A survey boat carries up to 5 kg of changing instruments on top of its two batteries. This tray holds them; the boat pitches, and is carried and craned.

Datum: the middle of the batteries' top, x forward, y sideways.

- Batteries: together 181 mm long and 154.5 mm wide, flat on top.
- Terminals with rubber caps 16 mm across at x = 74, in a row across the boat; keep clear.
- An electronics box begins at x = -116.
- Two webbing straps, 25 x 1.2 mm, go round both batteries at x = ±42. They should hold the tray too.
- The instruments need two more straps of the same webbing, which must work with the battery straps closed.
- Small parts must not slide off.
- Damp air; 30 a year.

The batteries carry the weight, so the tray needs only a floor, a rim and a way past four straps. It runs from x = -96 to 62, which leaves 4 mm to the terminal caps, and is 155 mm wide, like the batteries.

The battery straps pass over the 4 mm floor through slots in the side rims, and so clamp the tray down without a screw. The instruments' straps pass under the floor instead, at x = -72 and 12. There they lie in grooves 1.5 mm deep, so 1.2 mm webbing isn't pinched and can be drawn tight. The two kinds of strap lie side by side and never cross.

A rim 3 mm thick stands 20 mm above the floor to stop small parts from sliding off. It is closed above the battery straps, because through gaps open to the top a part narrower than 26 mm could slide out over the webbing. The slots are 26 mm wide and 2 mm high: the webbing's free end can be threaded through, and only 0.8 mm stays open above it. Sintered PA12 makes slots and grooves in one piece without tooling, and it neither corrodes nor conducts beside the terminals.

The part in OpenSCAD (millimetres):

```openscad
// Payload tray. Held by the battery straps, which pass through its rims; its own straps lie in grooves under it.
//
// x is measured from the boat's stern: the middle of the batteries lies at x = 1004, and their top at z = 0.

$fn = 96;
eps = 0.01;

BATTERY_X = 1004;
BATTERY = [181, 77, 167];
STRAP_X = 42;
STRAP_W = 25;
STRAP_T = 1.2;
// a tray on the batteries
PAYLOAD_XS = [908, 1066];
PAYLOAD_FLOOR = 4;
PAYLOAD_RIM = [3, 24];
PAYLOAD_STRAP_XS = [932, 1016];
PAYLOAD_GROOVE = STRAP_T + 0.3;
PAYLOAD_SLOT = STRAP_T + 0.8;   // the rim is closed above the battery straps

STRAP_Y = BATTERY[1] + STRAP_T / 2 + 0.5;

x0 = PAYLOAD_XS[0];
x1 = PAYLOAD_XS[1];
rim = PAYLOAD_RIM[0];
height = PAYLOAD_RIM[1];
half = STRAP_Y - STRAP_T / 2;

// A level rectangle between two corners, with round corners.
module rounded(low, high, radius) {
    offset(r = radius)
        offset(delta = -radius)
            translate(low)
                square(high - low);
}

// A box between two corners.
module block(low, high) {
    translate(low)
        cube(high - low);
}

difference() {
    linear_extrude(height)
        rounded([x0, -half], [x1, half], 6);

    translate([0, 0, PAYLOAD_FLOOR])
        linear_extrude(height)
            rounded([x0 + rim, -half + rim], [x1 - rim, half - rim], 6 - rim);

    for (x = [BATTERY_X - STRAP_X, BATTERY_X + STRAP_X])
        block([x - STRAP_W / 2 - 0.5, -half - eps, PAYLOAD_FLOOR],
              [x + STRAP_W / 2 + 0.5, half + eps, PAYLOAD_FLOOR + PAYLOAD_SLOT]);

    for (x = PAYLOAD_STRAP_XS)
        block([x - STRAP_W / 2 - 0.5, -half - eps, -eps],
              [x + STRAP_W / 2 + 0.5, half + eps, PAYLOAD_GROOVE]);
}
```
